Six equal segments stand in a ring inside a spindle's shaft and pull hollow-shank tool holders home. Design one; 1,800 are needed a year. Distances run from the tool face, with a tool clamped.

- Holder: 17 mm mouth. Inside, on the tool's side of the mouth, a shoulder slopes 30° from square to the axis and passes 18.7 mm diameter at 9.0 mm.
- Clamping cone: a 15° wedge, 13.87 mm across at 4.5 mm and 12.8 mm at 6.5 mm, on a 10 mm neck. It is drawn rearward with 1.8 kN.
- Shaft: 17 mm bore; groove 21 mm across, from 28 to 34.3 mm, edge chamfered 0.4 mm. The segment hooks and tips there.
- Released, the segments tip inward 3.8° and must pass the holder's mouth.
- A sprung spacer behind them has 5.0 mm slots and a 30° ramp that lifts their tails.
- Pull on the holder: up to 7 kN for all six.
- Greased; some cutting fluid gets in.

Each segment is a small lever: claw in front, hook behind. The cone supplies 1.8 kN of the 7 kN, so the hooks carry 5.2 kN, or 870 N each. The thinnest section between claw and hook is 1.85 × 4.9 mm, which gives about 96 MPa before bending.

Those loads return with every tool, so I use S7, a tough tool steel that hardens well. The segments are turned as one ring, hardened, then split by wire, so all share the same cones and the side cuts run straight through.

- The claw is 19.2 mm across when clamped. Tipped in 3.8° it measures about 16.7 mm and passes the 17 mm mouth.
- The width is 4.9 mm. At 5.1 mm neighbours would touch at their 10.2 mm inside diameter.
- The hook's root has a 0.6 mm radius against cracking, which the groove's chamfer clears.
- The claw's root, at the thinnest section, has a 0.4 mm radius, because a sharp corner there could crack in hardening or in use. The radius ends at 16.8 mm across, so it clears the holder's 17 mm mouth. The hook's 0.6 mm would end at 17.0 mm and leave no gap.
- The tail tapers outside, to leave room for tipping, and has a 30° ramp inside for the spacer.

The part in build123d (millimetres):

```python
"""Gripper segment."""

from build123d import *


class Turned:
    def __init__(self, outside, inside, grooves=(), recesses=()):
        self.outside, self.inside, self.grooves, self.recesses = outside, inside, grooves, recesses


THROAT_D = 17
HOOK_D = 21
HOOK_Z = 28
HOOK_R = 0.6
CLAW_Z = 9.67
CLAW_R = 0.4  # ends inside the holder's mouth
WEB_Z = 48
SEGMENT_W = 4.9
PIVOT_R = 10.4
SEGMENT = Turned([(17.6, 4.5), (19.2, 6), (19.2, 8.5), (18.7, 9), (16.4, CLAW_Z), (16.4, HOOK_Z), (2 * PIVOT_R, HOOK_Z), (19.8, 34)],
                 [(13.87, 4.5), (12.8, 6.5), (12.8, 9), (10.2, 27.5), (10.2, 28.5), (16.6, 34)])  # as it lies on the shank's 30 degree shoulder


def section(piece):
    """Sketches the half section of a turned piece."""
    Polygon(*[(d / 2, z) for d, z in piece.outside + piece.inside[::-1]], align=None)
    for grooves, side in ((piece.grooves, Align.MIN), (piece.recesses, Align.MAX)):
        for d, z, width in grooves:
            with Locations((d / 2, z)):
                Rectangle(d / 2, width, align=(side, Align.CENTER), mode=Mode.SUBTRACT)


with BuildPart() as segment:  # its origin lies on the axis, in the tool face
    with BuildSketch(Plane.XZ) as half:
        section(SEGMENT)
        fillet(half.vertices().sort_by_distance((THROAT_D / 2, HOOK_Z))[0], HOOK_R)
        fillet(half.vertices().sort_by_distance((THROAT_D / 2, CLAW_Z))[0], CLAW_R)
    revolve(axis=Axis.Z)
    Box(HOOK_D, SEGMENT_W, WEB_Z, align=(Align.MIN, Align.CENTER, Align.MIN), mode=Mode.INTERSECT)

result = segment.part
```
